- Show piece at the middle of a skeleton clock: a large, coarse, silver wheel that turns slowly and drives nothing. The gear behind it, 78 mm across, should be seen through it.
- All heights are from this wheel's back face, positive toward the viewer.
- Sits on that gear's 16.7 mm shoulder, round a spigot 14.8 mm across with two flats 13.3 mm apart, 2.5 mm long.
- A fixed 20 mm washer lies at 2.9 mm. It keeps the gear and this wheel from coming off forward, and must leave them 0.4 mm of end float.
- Neighbouring gear hubs, 7.5 mm across, reach 0.5 mm; the nearest is centred 64.3 mm from the axis. One motor-driven hub runs beneath, its top at -2 mm.
- The hour hand sweeps at 7.8 mm.
- Load: its own weight, at 1.8 rpm, indoors.
- 20,000 a year.

The hub edges come in to a radius of about 60.5 mm, so I let the teeth reach 59.5 mm and pass them with about 1 mm to spare, before play. That gives a wheel 119 mm across with 24 blunt teeth, 5.5 mm long. They mesh with nothing, so they need no gear form.

It is moulded in ABS and painted silver. The rim is 4 mm thick for a solid look from the side. Inside it the web is recessed to 2.5 mm, flush with the spigot's end, so the washer lies in the recess and leaves the 0.4 mm of end float. At the front end of that float the web and the spigot touch the washer. Six 28 mm holes open the view to the gear behind and leave 6.5 mm spokes between them.

The bore is 15 mm with flats 13.5 mm apart, 0.2 mm over the spigot. The flats turn the wheel, and solvent cement on the shoulder, where both parts are masked from the paint, keeps it there.

CAD program (CadQuery, mm):

```python
"""Centre wheel. Its back face lies at z = 50.5; +z is toward the viewer."""

import cadquery as cq

DRAFT = 1
LEAST_DRAFT = 0.6
ROOT_R = 0.7
GEAR_T = 4
WHEEL_Z, WHEEL_WEB, WHEEL_RECESS, WHEEL_ROOT, WHEEL_PIERCING = 50.5, 2.5, 50.5, 54, (6, 28, 34.5)
SPIGOT_D = 15
SPIGOT_FLATS = 13.5
WHEEL_COGS = (0, 15, 24, 5.5, 8, 5, 0.6, 0)


def level(z):
    return cq.Workplane("XY", origin=(0, 0, z))


def cogs(r, row, z0, z1):
    """A row of ornamental teeth on a circle of radius r."""
    first, step, count, length, root, tip, corner, slant = row
    sunk = 2.5
    base = root + (root - tip) * sunk / length
    plan = (
        cq.Sketch()
        .polygon([
            (-sunk, -base / 2),
            (length, -tip / 2),
            (length, tip / 2),
            (-sunk, base / 2),
            (-sunk, -base / 2),
        ])
        .vertices(">X")
        .fillet(corner)
    )
    cog = (
        level(z0)
        .placeSketch(plan)
        .extrude(z1 - z0, taper=DRAFT)
        .rotate((0, 0, 0), (0, 0, 1), slant)
        .val()
    )
    return (
        cq.Workplane("XY")
        .polarArray(r, first, step * count, count)
        .eachpoint(lambda loc: cog.moved(loc))
    )


def pierce(count, d, r, z0, z1):
    """Moulded holes, d across at z1."""
    return level(z1).polarArray(r, 0, 360, count).circle(d / 2).extrude(z0 - z1, taper=LEAST_DRAFT)


def flatted(d, across, z0, z1):
    high = z1 - z0
    return level(z0).circle(d / 2).extrude(high).intersect(level(z0).rect(2 * d, across).extrude(high))


top = WHEEL_Z + GEAR_T
wheel = (
    level(WHEEL_Z)
    .circle(WHEEL_ROOT)
    .extrude(GEAR_T, taper=DRAFT)
    .union(cogs(WHEEL_ROOT, WHEEL_COGS, WHEEL_Z, top))
    .cut(level(top).circle(WHEEL_RECESS).extrude(WHEEL_WEB - GEAR_T, taper=DRAFT))
    .edges(cq.selectors.NearestToPointSelector((0, 0, WHEEL_Z + WHEEL_WEB)))
    .fillet(ROOT_R)
    .cut(pierce(*WHEEL_PIERCING, WHEEL_Z, top))
    .cut(flatted(SPIGOT_D, SPIGOT_FLATS, WHEEL_Z, top))
)

result = wheel
```
